An air duct inside a sealed switch cabinet keeps an inverter's heat sink, and the wet air that cools it, away from the electrical gear; this part is its bottom. Measured from the machine's middle (y) and the floor (z), the heat sink spans y -95 to 167 with its underside at z = 503, the duct's left end wall stands at y -114 to -112, and air leaves through the cabinet's right wall, inner face at y = 214, by an opening from z = 478 up. Front and rear walls are 56 mm apart, spray comes in with the air and must not reach the cabinet, and 200 are needed a year.

The outlet's sill lies 25 mm below the heat sink, and the floor uses that drop to shed water. It is a strip of 2 mm DC01, 56 mm wide, laser-cut with two bends, and welded all round so that nothing leaks into the cabinet.

From the left end to y = 170 the top face is level at z = 502. That leaves 1 mm under the heat sink, so little air can slip past below the fins. A fall along the whole length would open a gap there.

Just beyond the heat sink the strip drops 24 mm at 45°, to z = 478. It then runs level for the last 20 mm and meets the opening flush with its sill, so no lip holds water back. The long level part does not drain by itself. The inverter's fans sit in the heat sink's right end and blow towards the outlet, so the pressure is higher beyond them, and what air passes through the 1 mm gap under them runs back, away from the slope. A film stays on the level part until it dries or more water pushes it over the edge, so the top face has to be painted after welding, before the inverter goes in.

CAD program (CadQuery, mm):

```python
"""Duct floor."""

import math

import cadquery as cq

BEAM_X = (68, 715)
SKIN = 2
BOX_X = (BEAM_X[1], 883)
CABINET_X = (730, BOX_X[1])
CABINET_Y = 216
WALL = CABINET_X[0] + SKIN
GASKET_GAP = 4
INVERTER = (300, 175, 119)
INVERTER_AT = (36, 573)
SINK = (262, 140, 61)
SINK_PLAY = 1
DUCT_OUTLET = (478, 588)
DUCT_STEP = 194
SIDES = (-1, 1)

INVERTER_X, SINK_HOLE = WALL + SINK_PLAY + SINK[2], (SINK[0] + 2 * SINK_PLAY, SINK[1] + 2 * SINK_PLAY)
DUCT_DEPTH, DUCT_Y = INVERTER_X - GASKET_GAP - SKIN - WALL, (INVERTER_AT[0] - INVERTER[0] / 2, CABINET_Y - SKIN)
DUCT_Z = [INVERTER_AT[1] + side * SINK_HOLE[1] / 2 for side in SIDES]

level, sill = DUCT_Z[0], DUCT_OUTLET[0]
top = [(DUCT_Y[1], sill), (DUCT_STEP, sill), (DUCT_STEP - (level - sill), level), (DUCT_Y[0], level)]

# the underside, with its 45 degree bends shifted to keep the sheet's thickness
shift = SKIN * math.tan(math.radians(22.5))
under = [
    (top[0][0], sill - SKIN),
    (top[1][0] - shift, sill - SKIN),
    (top[2][0] - shift, level - SKIN),
    (top[3][0], level - SKIN),
]


def bend(point):
    """Selects the edge along the duct's depth at a corner of the section."""
    return cq.selectors.NearestToPointSelector((WALL + DUCT_DEPTH / 2, *point))


floor = (
    cq.Workplane("YZ")
    .workplane(offset=WALL)
    .polyline(top + under[::-1])
    .close()
    .extrude(DUCT_DEPTH)
    # inside of the bends
    .edges(bend(top[1]) + bend(under[2]))
    .fillet(SKIN)
    # outside of the bends
    .edges(bend(under[1]) + bend(top[2]))
    .fillet(2 * SKIN)
)

result = floor
```
